A hobby servo's round horn turns one half of a robot joint through this arm, with up to 0.31 N m at stall. Datum is the joint axis. The driven end plate's inner face is 33 mm away, from 19.5 mm above the axis to 32.5 mm below, with a window 20 mm high centred 6.5 mm below the axis. The horn lies on the arm's outer face; its hub is 9 mm in diameter and reaches 3.9 mm inward, and it has 1.7 mm screw holes 7.4 mm from the axis. The arm is fitted after the servo but before the horn: along the axis over the 6 mm shaft, then toward the end plate. For service, with the horn off, the shaft must leave sideways, 60 degrees below the line that points away from the end plate. Ninety a year, indoors.

Because the shaft has to leave sideways, the tip is a fork, not a ring. Its slot is 9.2 mm wide, centres on the 9 mm hub and opens at 60 degrees below the arm's line, with rounded mouth corners.

The arm is 3 mm acrylic, laser-cut, with a 10 mm tip radius. Two holes tapped M1.6, one on each side of the slot, take the horn's screws. At stall each carries 0.31 / 0.0148 = 21 N. The hole nearer the tip has only 1.8 mm of acrylic outside it, and both have 2.0 mm toward the slot, so this is the place to test for cracks. The holes are drilled and tapped in a jig.

A tab keys into the window, 1.4 mm deep. The 6 mm shaft has 1.6 mm of room on each side in the slot, just enough to bring the arm in clear of the plate and then slide it home. A deeper tab would foul the shaft.

The part in build123d (millimetres):

```python
"""Horn arm."""

from math import acos, atan2, cos, hypot, sin
from build123d import *

SHEET, SIDE, MODULE = 3, 52, 72
RISE = 6.5  # the axis lies this far off the module's centre line
REACH = MODULE / 2 - SHEET
TOP, BOTTOM = SIDE / 2 - RISE, -SIDE / 2 - RISE
ARM_TIP = 10
WINDOW = 20
HORN_TAB = 1.4
TAB_PLAY = 0.15
LEAD_IN = 0.5
HUB_D = 9
HORN_CIRCLE = 7.4
HORN_SCREW_D = 1.6
HORN_SCREWS = [(0, side * HORN_CIRCLE) for side in (1, -1)]
FORK, FORK_ANGLE = HUB_D + 0.2, -60  # at 75 deg of the joint the fork opens along the way by which the servo slides out of its mount


def arm_outline(way, tab):
    """Two tangents from the end plate's corners to the round tip; way: the side of the axis on which the end plate lies; tab: its tab's length."""
    corners = [(way * REACH, TOP), (way * REACH, BOTTOM)]
    angles = [atan2(y, x) + turn * way * acos(ARM_TIP / hypot(x, y)) for (x, y), turn in zip(corners, (1, -1))]
    upper, lower = [(ARM_TIP * cos(a), ARM_TIP * sin(a)) for a in angles]
    with BuildSketch() as outline:
        with BuildLine():
            Polyline(upper, *corners, lower)
            ThreePointArc(lower, (-way * ARM_TIP, 0), upper)
        make_face()
        if tab:
            with Locations((way * (REACH + tab / 2), -RISE)):
                Rectangle(tab, WINDOW - TAB_PLAY)
            chamfer(outline.vertices().group_by(Axis.X)[-1 if way > 0 else 0], LEAD_IN)
    return outline.sketch


outline = arm_outline(-1, tab=HORN_TAB)
with BuildPart() as arm:
    extrude(outline, amount=SHEET, dir=(0, 0, 1))
    with BuildSketch(Plane.XY.rotated((0, 0, FORK_ANGLE))):  # the fork slips over the shaft and centres on the horn's hub
        with Locations((ARM_TIP, 0)):
            SlotCenterToCenter(2 * ARM_TIP, FORK)
        with Locations(*HORN_SCREWS):
            Circle(HORN_SCREW_D / 2)  # tapped M1.6
    extrude(amount=SHEET, mode=Mode.SUBTRACT)
    mouth = arm.edges(Select.LAST).filter_by(Axis.Z).sort_by(Rot(0, 0, FORK_ANGLE).x_axis)[-2:]
    fillet(mouth, 2 * LEAD_IN)

result = arm.part
```
